A balance's moving coil works inside a steel-jawed magnet, and this part is the outer body that returns the flux, roughly 0.3 mWb from each of two magnets. It stands on an aluminium shelf over a 5 mm centre pin and four M3 threads on a 44 mm circle, 30° to either side of the crosswise axis. From the shelf up, it holds a stack 30 mm across and 22 mm high (magnet, 8 mm pole plate, magnet) on a floor of its own, and a flat steel lid closes it. The coil, 37.6 mm across, hangs 11 to 21 mm above the shelf; its 1.5 mm thick carrier lies on top and leaves crosswise by two 6 mm arms and backward by a 3 mm tail, all moving 0.7 to 0.9 mm up and down. The arms widen to 18 mm from 24.8 mm off the centre, and the coil's two hair leads leave backward under the tail, 19 mm above the shelf. Lever arms pass 25.8 mm from the centre on both sides. Indoor air, 10 to 30 °C; 2,000 a year.

The body must carry flux and keep an even gap round the coil, so I turn it from mild steel and plate it with nickel against rust. Turning makes the 39 mm bore round, and the coil has 0.7 mm of air outside it. A 5.03 mm hole in the floor centres the pot on the same pin as the stack.

The outside is 49 mm, which leaves 1.3 mm to the lever arms and 0.8 mm from the slots' edges to the wide ends of the carrier's arms. The wall is thus 5 mm thick and just has room for four 3.4 mm screw holes, with 0.8 mm of steel on each side. The floor is also 5 mm. At the magnet's edge it offers π x 30 x 5 = 471 mm², so 0.3 mWb gives about 0.6 T, far from saturation.

Three slots, 10 mm wide, are milled down from the rim to 17 mm above the shelf and let the carrier and the leads out, with 2 mm beside each arm and 2 mm under the leads at rest. The height of 27.5 mm keeps the lid 0.5 mm off the upper magnet, so that the lid seats on the rim.

The part in CadQuery (millimetres):

```python
"""Magnet pot. One non-magnetic dowel in the shelf centres pot, magnets and pole plate."""

from math import cos, radians, sin
import cadquery as cq

SHELF_Z = 46
POT_D = 49
POT_BORE = 39
POT_FLOOR = 5
POT_SLOT = 10
POT_SLOT_Z = 63
LID_CIRCLE = 44
MAGNET_H = 7
POLE_H = 8
LID_GAP = 0.5
CORE_PIN_D = 5


def ring_of(d, angles):
    return [(d / 2 * cos(radians(a)), d / 2 * sin(radians(a))) for a in angles]


POT_H = POT_FLOOR + 2 * MAGNET_H + POLE_H + LID_GAP
LID_HOLES = ring_of(LID_CIRCLE, (60, 120, 240, 300))

slots = (
    cq.Workplane("XY", origin=(0, 0, POT_SLOT_Z - SHELF_Z))
    .rect(POT_SLOT, POT_D + 2)
    .extrude(POT_H)
    .moveTo(-POT_D / 2, 0)
    .rect(POT_D, POT_SLOT)
    .extrude(POT_H)
)

pot = (
    cq.Workplane("XY")
    .circle(POT_D / 2)
    .extrude(POT_H)
    .faces(">Z")
    .workplane(origin=(0, 0, POT_H))
    .hole(POT_BORE, POT_H - POT_FLOOR)
    .pushPoints(LID_HOLES)
    .hole(3.4)
    .pushPoints([(0, 0)])
    .hole(CORE_PIN_D + 0.03)
    .cut(slots)
)

result = pot
```
